- The face on which users mount tools at the end of a robot arm.
- Toward the tool: ISO 9409-1-100-6-M8, with 125 mm outside, a 63 H7 recess, six M8 threads on a 100 mm circle, and an 8 H7 dowel hole on the same circle.
- Toward the arm: the last reducer's output, a round face 99.96 mm across with eight M6 threads on a 78 mm circle.
- The tool's face must stand 14 mm in front of the reducer's face, with no screw head above it.
- Payload 50 kg. Peak moments: 520 N m tilting and 320 N m twisting.
- A mark on the rim is wanted for finding the joint's zero.
- Tools are changed often, so threads and recess must last.
- 50 a year.

Two round patterns on one axis call for a turned disc. C45 wears better than aluminium in threads that are used often. It is blackened, which hardly changes the fits.

The disc is 16 mm thick. At the back a 100 mm recess, 2 mm deep, centres it on the reducer. That leaves 14 mm, split in two: 7 mm of counterbore for the M6 heads, which lie 1 mm below the face, and 7 mm of steel under them. At 520 N m the most loaded of the eight screws sees 4 × 520 / (8 × 0.078) = 3.3 kN.

The two screw patterns come close. A counterbore of 11 mm and the nearest M8 thread still have about 3 mm of steel between them.

The 63 mm recess is 6 mm deep and the dowel hole 8 mm. A 20 mm hole passes through the middle. A 3 mm notch in the rim, opposite the dowel hole, marks the zero.

The model, in CadQuery:

```python
"""Tool flange."""

import cadquery as cq

LEAD = 0.5  # lead-in chamfer
PLAY = 0.04  # off a spigot or shaft that slips into its seat

THICK = 16
OUTSIDE = (125 - PLAY) / 2
FACE = 100 / 2
BORE = 20 / 2
RECESS = 63 / 2

# A turned contour of (radius, z), with a lead-in on every outer corner.
TOOL_FLANGE = [
    (OUTSIDE - LEAD, -THICK),
    (OUTSIDE, -THICK + LEAD),
    (OUTSIDE, -LEAD),
    (OUTSIDE - LEAD, 0),
    (RECESS + LEAD, 0),
    (RECESS, -LEAD),
    (RECESS, -6),
    (BORE + LEAD, -6),
    (BORE, -6 - LEAD),
    (BORE, -14 + LEAD),
    (BORE + LEAD, -14),
    (FACE, -14),
    (FACE, -THICK + LEAD),
    (FACE + LEAD, -THICK),
]

# Reamed hole, with the drill that it starts with.
TOOL_DOWEL = (
    cq.Workplane("XZ", origin=(50, 0, 0))
    .polyline([(0, 0), (4, 0), (4, -8), (3.9, -8), (3.9, -9), (0, -9 - 0.3 * 7.8)])
    .close()
    .revolve(360, (0, 0, 0), (0, 1, 0))
)

# A notch in a rim. Two of them face each other across each joint at its zero,
# which finds the motor's turn; the encoder gives the rest.
ZERO_MARK = cq.Workplane("XY").center(-62.5, 0).circle(3 / 2).extrude(-5.5)

top = cq.Workplane("XY")

result = (
    cq.Workplane("XZ")
    .polyline(TOOL_FLANGE)
    .close()
    .revolve(360, (0, 0, 0), (0, 1, 0))
    # tool taps
    .copyWorkplane(top)
    .polarArray(100 / 2, 30, 360, 6)
    .hole(8)
    # carrier screws
    .copyWorkplane(top)
    .polarArray(78 / 2, 22.5, 360, 8)
    .cboreHole(6.6, 11, 7)
    .cut(TOOL_DOWEL)
    .cut(ZERO_MARK)
)
```
